- Closes one side of a flat hexagonal drone body, to keep grass and fingers off the wiring.
- Two 2 mm plates lie above and below, 35 mm apart face to face. Each has two slots for this part, centred 47 mm either side of the middle, with a straight length of 10.25 mm and a width of 2.25 mm.
- Arm blocks stand at both ends and leave 133 mm along the side.
- Speed controllers inside give off heat, so air must get through.
- It is put in by hand after the arms and before the upper plate, and must stay there without being held.
- No flight load. Knocks in handling only.
- Weight counts. 1,800 a year.

Tabs do the fastening. The wall stands in the lower plate's slots, and the upper plate traps it, so it needs no screws. It is routed from 2 mm carbon-epoxy sheet, 128 mm long and 35 mm high, which leaves 2.5 mm free at each end. A wall of 110 mm would still carry the tabs and save about 2 g, but it would leave about 11 mm at each end: grass and a slim finger can pass a gap 11 mm wide and 35 mm high, and reach the wiring.

Each tab is 10 mm wide and reaches 2 mm past both edges, flush with the plates' outer faces. A router leaves a radius in an inner corner, and that would hold the shoulder off the plate. A 1.6 mm round relief beside every tab removes it, so the long edges seat.

Four upright slots, 28 x 3 mm at 10 mm pitch, let air through: about 330 mm² in each wall. They are narrow enough to stop a finger and leave 7 mm of material between them.

The part in CadQuery (millimetres):

```python
"""Side wall."""

import cadquery as cq

SHEET = 2  # carbon plate
BODY_GAP = 35
WALL_L = 128  # leaves 2.5 to the arm block at each end, too little for a finger
TAB_AT = 47
TAB_W = 10
TAB_RELIEF = 1.6  # lets the routed shoulder seat
VENT_W, VENT_L, VENT_PITCH, VENTS = 3, 28, 10, 4
SIDES = (-1, 1)


def four(x, y):
    return [(i * x, j * y) for i in SIDES for j in SIDES]


reliefs = [p for s in SIDES for p in four(TAB_AT + s * (TAB_W + TAB_RELIEF) / 2, BODY_GAP / 2)]

wall = (
    cq.Workplane("XY")
    .rect(WALL_L, BODY_GAP)
    .extrude(SHEET)
    .pushPoints(reliefs)
    .circle(TAB_RELIEF / 2)
    .cutThruAll()
    .pushPoints(four(TAB_AT, (BODY_GAP + SHEET) / 2))
    .rect(TAB_W, SHEET)
    .extrude(SHEET)
    .rarray(VENT_PITCH, 1, VENTS, 1)
    .slot2D(VENT_L, VENT_W, 90)
    .cutThruAll()
)

result = wall
```
